The side frames of a roller outfeed are welded rectangles, and this is the upright at each of their corners.

- Datum: underside of the bottom rail, a hollow section 80 wide and 100 high.
- The top rail is 80 square; its top is 1,670 up.
- Both rails are cut at a slant, so that corner joints run from the outer to the inner corner and no tube end stays open.
- A roller rail is fixed to the post with one M6 screw, 10 long, at 768 up, on one side of the line; on the other it is welded. There is no access for a nut.
- A second outfeed stands on top, about 3 kN a post with modules.
- One part must fit all corners, left and right, front and back.
- Indoors, painted. 480 a year.

The rails' slants fix the post's ends. It is 80 square hollow section in S235, sawn to 1,670 on its outer face and 1,490 on its inner one. The top is a plain 45 degree mitre. The bottom rail is 100 high, so that cut is steeper, dropping 100 over the 80 of width. The welded corners leave no tube end open.

The load hardly matters: 3 kN on about 1,680 mm² is under 2 MPa. The wall is set by the screw. With no nut, the thread must be cut in the tube, and a wall of 6 gives M6 six turns where 4 would give four.

The hole is tapped through both side walls at 768. Turned half round, the post then fits the opposite corner, and one saw program and one drilling jig make all of them. It is painted after the frame is welded.

CAD program (build123d, mm):

```python
"""Outfeed corner post. Its mitres close the ends of sill and head rail; its outer face looks to -y.

z = 0 is the top of the bottom rail (the sill), 100 above the brief's datum. OUT_BASE_Z, OUT_TOP, POST_FROM, POST_TO and
RAIL_BOLT_Z are heights from the floor, 100 below that datum.
"""

from build123d import *

POST = 80
TAPPED_WALL = 6
OUT_BASE_Z = 100
OUT_BASE_H = 100
OUT_TOP = 1770
POST_FROM, POST_TO = OUT_BASE_Z + OUT_BASE_H, OUT_TOP - POST
RAIL_BOLT_Z = 868
RAIL_BOLT_D = 6
CUT = Mode.SUBTRACT
ALONG_X = Plane.YZ
UPRIGHT = Plane.XY


def span(size, middle=0):
    return middle - size / 2, middle + size / 2


def axis_ends(*place):
    return [Vector(*(v[k] if isinstance(v, tuple) else v for v in place)) for k in (0, 1)]


def rod(d, x, y, z, mode=Mode.ADD):
    """A cylinder along the one axis that is given as (from, to)."""
    start, end = axis_ends(x, y, z)
    with Locations(Plane((start + end) / 2, z_dir=end - start)):
        Cylinder(d / 2, (end - start).length, mode=mode)


def drill(d, x, y, z):
    rod(d, x, y, z, CUT)


def box_tube(plane, width, height, wall, length):
    with BuildPart() as tube:
        with BuildSketch(plane):
            RectangleRounded(width, height, 2 * wall)
            RectangleRounded(width - 2 * wall, height - 2 * wall, wall, mode=CUT)
        extrude(amount=length / 2, both=True)
    return tube.part


def mitre(*corners):
    """Trims a tube of the side frame to its outline."""
    with BuildSketch(ALONG_X) as outline:
        Polygon(*corners, align=None)
    extrude(outline.sketch, POST, both=True, mode=Mode.INTERSECT)


height = POST_TO - POST_FROM
with BuildPart() as post:
    add(box_tube(UPRIGHT.offset(height / 2), POST, POST, TAPPED_WALL, height + 2 * OUT_BASE_H))
    mitre((-POST / 2, -OUT_BASE_H), (POST / 2, 0), (POST / 2, height), (-POST / 2, height + POST))
    drill(RAIL_BOLT_D, span(POST), 0, RAIL_BOLT_Z - POST_FROM)

result = post.part
```
